A motor drives the brush roller of a robot vacuum cleaner through a flat gear case. Two intermediate shafts stand in it, and one kind of piece should serve both: 120,000 a year.

1. Module 0.8, pressure angle 20 degrees, on fixed 2 mm steel pins.
2. First shaft: driven by a bronze pinion of 12 teeth, shift +0.3, at 13.6 mm. The second shaft is 13.6 mm further on.
3. The second shaft drives a wheel of 31 teeth, shift -0.3, 4 mm wide, at 17.2 mm.
4. From the outside of the case's 2 mm floor, on the roller's side, the bronze pinion lies at 2.5 to 7.1 mm and the last wheel at 11.6 to 15.6 mm. The pieces are held endways between bosses, at 2.85 and 11.45 mm on the first shaft, 7.15 and 15.75 mm on the second.
5. Roller: 1,000 rpm, 0.3 N m when jammed.

Equal centres of 13.6 mm make one part possible. With module 0.8 they call for 34 teeth in each pair: a wheel of 22 and a pinion of 12. The last pair, 12 and 31, fits 17.2 mm. The whole train gives 22/12 x 22/12 x 31/12 = 8.7:1.

The wheel is 4 mm wide and the pinion 4.3 mm. The second piece stands 4.3 mm further out, so its wheel meets the first one's pinion. At 8.3 mm long, each has 0.3 mm between its bosses.

A jam puts 0.3 / 2.58 = 0.116 N m on the second piece, or 24 N at its pinion. With a form factor of 0.3, the tooth sees 24 / (4 x 0.8 x 0.3) = 25 MPa.

The first piece turns at 4,700 rpm on a plain pin, so the material is acetal, which needs no oil, with a 2.1 mm bore. The wheel's root is only 1.7 mm outside the pinion's tips, so there is nothing to core out, and the wheel stays solid.

CAD program (CadQuery, mm):

```python
"""Roller gear, drawn from the free face of its wheel, with the pinion above; in the case that face lies at 3 mm on the first shaft and at 7.3 mm on the second."""

from math import acos, cos, degrees, pi, radians, sin, tan
import cadquery as cq

ROLLER_STAGES = ((0.8, 12, 22), (0.8, 12, 22), (0.8, 12, 31))
SHIFT, BACKLASH, PRESSURE_ANGLE, GEAR_BORE = 0.3, 0.16, 20, 2.1
ROLLER_GEAR_W = 4


def polar(r, angle):
    return r * cos(radians(angle)), r * sin(radians(angle))


def teeth(module, count, shift, z=0):
    """Involute teeth, one of them along +x; each flank is an arc through three points of the involute."""
    pitch, pressure = module * count / 2, radians(PRESSURE_ANGLE)
    base, tip, root = pitch * cos(pressure), pitch + module * (1 + shift), pitch - module * (1.25 - shift)
    thick = (pi / 2 + 2 * shift * tan(pressure) - BACKLASH / 2) / count + tan(pressure) - pressure
    foot = max(base, root)
    flank = [(r, degrees(thick - tan(acos(base / r)) + acos(base / r))) for r in (foot, 0.55 * foot + 0.45 * tip, tip)]
    half_foot = flank[0][1]
    profile = cq.Workplane("XY", origin=(0, 0, z)).moveTo(*polar(foot, -half_foot))
    for k in range(count):
        a, after = 360 * k / count, 360 * (k + 1) / count
        rise, fall = [polar(r, a - half) for r, half in flank], [polar(r, a + half) for r, half in flank[::-1]]
        profile = profile.threePointArc(rise[1], rise[2]).lineTo(*fall[0]).threePointArc(fall[1], fall[2])
        if foot > root:
            profile = profile.lineTo(*polar(root, a + half_foot))
        profile = profile.lineTo(*polar(root, after - half_foot))
        if foot > root and k < count - 1:
            profile = profile.lineTo(*polar(foot, after - half_foot))
    return profile.close()


def pinion_teeth(stage, z=0):
    return teeth(stage[0], stage[1], SHIFT, z)


def wheel_teeth(stage):
    return teeth(stage[0], stage[2], -SHIFT)


wheel = ROLLER_STAGES[0]
wheel_w = ROLLER_GEAR_W
small = ROLLER_STAGES[1]
small_w = ROLLER_GEAR_W + 0.3

gear = (
    wheel_teeth(wheel)
    .extrude(wheel_w)
    .union(pinion_teeth(small, wheel_w).extrude(small_w))
    .faces(">Z")
    .workplane(origin=(0, 0, 0))
    .hole(GEAR_BORE)
)

result = gear
```
